In a drone's outrunner motor, this part joins the magnet ring, the shaft and the propeller. Heights are from the top of the upper bearing, whose inner ring is 20.4 mm across.

The steel magnet ring, 133 mm outside and 129 inside, ends at +4 and is bonded on. The shaft, 15.008 mm, is pressed in; its head, 22 mm across and 2.7 thick, ends 0.3 below the propeller's face at +15 and takes the thrust. The propeller hub is held by four M4 screws at (±18, ±6).

Standing still inside are the bearing housing, 84 mm across and ending at 0, and windings up to 117 mm across that reach +2. They give off heat, which must get out.

It turns at up to 3,300 rpm with 18.4 N m and 345 N of upward pull; proof load is 550 N. Rain gets in. Make 800 a year.

It must run true and stay light, so it is turned from 6061-T6, then milled for vents and threads.

A central boss, 52 mm across and 13 mm thick, holds the M4 threads and the pressed shaft, in a 14.97 mm bore. A recess takes the shaft's head, so the pull goes from boss to head. Only a 19.8 mm foot reaches down to the bearing's inner ring; the rest stays 2 mm clear of the housing.

Outside the boss the roof thins to 2.5 mm. From a radius of about 45 mm it is 6 mm thick, tapers towards the rim and clears the windings by 7 mm.

Twenty slots, 12 mm wide, split the rim into posts about 8 mm wide. Above the magnet ring they leave 5 mm high vents, and the turning rim drives hot air out. The posts' 128.96 mm spigot centres the ring. At 18.4 N m the bond there carries 285 N over some 580 mm², about 0.5 MPa.

The part in FreeCAD (millimetres):

```python
"""Rotor cap. Its castellated rim carries the magnet ring and pumps cooling air out.

z runs upward from the underside of the motor; the top of the upper bearing is at z = 42."""

import FreeCAD as App
import Part
from FreeCAD import Vector

LEAD_IN = 0.5
CORNERS = ((1, 1), (-1, 1), (-1, -1), (1, -1))
MOTOR_D, CAN_T, CAN_Z, CAN_H, CAP_RIM_Z, CAP_TOP, CAP_ROOM_Z = 133, 2, 15, 31, 53, 57, 51
SHAFT_D = 15
BEARING_W = 9
BEARING_ZS = (2, 33)
INNER_RING_D = 20.4
BASE_TOP = BEARING_ZS[1] + BEARING_W
CAP_BORE = SHAFT_D - 0.03
SHAFT_HEAD_D = 22
SHAFT_HEAD_H = 3
VENTS, VENT_W, CAP_BOSS_R = 20, 12, 26
HUB_SPOTS = [(i * 18, j * 6) for i, j in CORNERS]


def drill(shape, places, d, depth):
    return shape.cut([Part.makeCylinder(d / 2, depth, place - Vector(0, 0, depth)) for place in places])


def turned(profile):
    """A body of revolution about z, from its (radius, z) corners."""
    points = [Vector(r, 0, z) for r, z in profile]
    face = Part.Face(Part.makePolygon(points + points[:1]))
    return face.revolve(Vector(0, 0, 0), Vector(0, 0, 1), 360)


def cap_profile():
    hole, head, spigot, rim = CAP_BORE / 2, SHAFT_HEAD_D / 2 + 0.2, MOTOR_D / 2 - CAN_T - 0.02, MOTOR_D / 2
    return [(hole, BASE_TOP), (spigot - LEAD_IN, BASE_TOP), (spigot, BASE_TOP + LEAD_IN), (spigot, CAN_Z + CAN_H), (rim, CAN_Z + CAN_H),
            (rim, CAP_RIM_Z - 1), (rim - 1, CAP_RIM_Z), (46, CAP_TOP), (head, CAP_TOP), (head, CAP_TOP - SHAFT_HEAD_H),
            (hole + LEAD_IN, CAP_TOP - SHAFT_HEAD_H), (hole, CAP_TOP - SHAFT_HEAD_H - LEAD_IN)]


CAP_ROOM_R = MOTOR_D / 2 - CAN_T - 2.5
CAP_ROOMS = ((CAP_ROOM_R, INNER_RING_D / 2 - 0.3, BASE_TOP + 2), (CAP_ROOM_R, CAP_BOSS_R, CAP_ROOM_Z), (45, CAP_BOSS_R, CAP_TOP - 2.5))

cap = turned(cap_profile())
for outer, inner, top in CAP_ROOMS:
    base, height = Vector(0, 0, BASE_TOP), top - BASE_TOP
    room = Part.makeCylinder(outer, height, base).cut(Part.makeCylinder(inner, height, base))
    cap = cap.cut(room)
vent = Part.makeBox(10, VENT_W, CAP_ROOM_Z - BASE_TOP, Vector(CAP_ROOM_R + 2 - 5, -VENT_W / 2, BASE_TOP))
cap = cap.cut([vent.rotated(Vector(0, 0, 0), Vector(0, 0, 1), i * 360 / VENTS) for i in range(VENTS)])
cap = drill(cap, [Vector(x, y, CAP_TOP) for x, y in HUB_SPOTS], 4, CAP_TOP - BASE_TOP)

result = cap.removeSplitter()
Part.show(result)
```
